This piece joins a swivel caster to a trolley frame. Take the mounting face as zero.

Above it is either a leg tapped M12 x 1.75 right up to its face and 50 mm deep (10.1 mm across the thread crests), or a 25 mm tube with a 13 mm plain hole and an M12 nut and washer on top. In the tube the piece must be held from above while the nut turns.

Below, it carries two plates lying on each other, 2.28 and 1.9 mm thick, with the upper face 3.3 mm under zero. Both have hexagon holes 13.2 mm across flats. The upper plate is flat to 29 mm across; outside that it rises to 0.5 mm under zero. The lower one is flat underneath to 17.5 mm across. The plates must never turn or come off.

Tightening is 25 Nm, applied through the lower plate. The wheel pushes up with 1,000 N, 41 mm off the axis. Indoor, damp. 200,000 a year.

The offset load wants to bend the stem, so a 28 mm collar, 3.3 mm thick, seats flat on the frame. Tipping about its edge pulls with 1,000 x 27/14 = 1.9 kN, while 25 Nm preloads the thread to about 10 kN. The collar stays down.

The thread ends 44.5 mm up. Tube, washer and nut take about 38, and the last 6 mm hold a 6.1 mm hexagon socket for a key. At the foot a 9.9 mm relief passes the 10.1 mm crests of a tapped leg, so the collar can reach the face.

Below the collar a hexagon neck, 13 mm across flats, keys the stem to both plates. Its end is riveted over to a head 17 mm across and 2.5 thick, which covers the hole's 15.2 mm corners.

I cold-head it from C10C, which is ductile enough to rivet, roll the thread and relief, and zinc plate it.

CAD program (OpenSCAD, mm):

```openscad
// Stem. As riveted; z = 0 is the mounting face.

$fn = 96;

CAP_T = 2.28;
CAP_RISE = 2.8;
CUP_T = 1.9;
COLLAR_H = CAP_RISE + 0.5;  // the frame bears on the collar and stays 0.5 mm clear of the upper plate's raised part
STEM_D = 12;
STEM_L = 44.5;
RUN_OUT = 2;
RELIEF_D = 9.9;  // passes the 10.1 mm crests of a tapped hole
COLLAR_D = 28;
NECK_AF = 13;
UPSET_D = 17;
UPSET_H = 2.5;
KEY_AF = 6.1;
KEY_DEPTH = 6;
NECK_Z = -COLLAR_H - CAP_T - CUP_T;

tail_d = UPSET_D;
tail_h = UPSET_H;
tail_round = 1.5;

root_round = 0.2;
rim_round = 0.4;
eps = 0.01;

// Points of an arc about c, from angle a0 to a1.
function arc(c, r, a0, a1, n = $fn / 4) =
    [for (i = [0:n]) let (a = a0 + (a1 - a0) * i / n) c + r * [cos(a), sin(a)]];

// Hexagon with its first corner on +x.
module hexagon(across_flats) {
    circle(r = across_flats / 2 / cos(30), $fn = 6);
}

module stem() {
    rotate_extrude()
        polygon(concat(
            [[0, -COLLAR_H]],
            // collar rim
            arc([COLLAR_D / 2 - rim_round, -COLLAR_H + rim_round], rim_round, -90, 0),
            arc([COLLAR_D / 2 - rim_round, -rim_round], rim_round, 0, 90),
            // root of the relief
            arc([RELIEF_D / 2 + root_round, root_round], root_round, -90, -180),
            [
                [RELIEF_D / 2, RUN_OUT + 0.6],
                [STEM_D / 2, RUN_OUT + 0.6],
                [STEM_D / 2, STEM_L - 1],
                [STEM_D / 2 - 1, STEM_L],
                [0, STEM_L]
            ]
        ));
}

module tail() {
    translate([0, 0, NECK_Z])
        rotate_extrude()
            polygon(concat(
                [[0, -tail_h]],
                arc([tail_d / 2 - tail_round, -tail_h + tail_round], tail_round, -90, 0),
                [[tail_d / 2, 0], [0, 0]]
            ));
}

module neck() {
    translate([0, 0, NECK_Z - eps])
        linear_extrude(CAP_T + CUP_T + 2 * eps)
            hexagon(NECK_AF);
}

module key() {
    translate([0, 0, STEM_L - KEY_DEPTH])
        linear_extrude(KEY_DEPTH + eps)
            hexagon(KEY_AF);
}

difference() {
    union() {
        stem();
        neck();
        tail();
    }
    key();
}
```
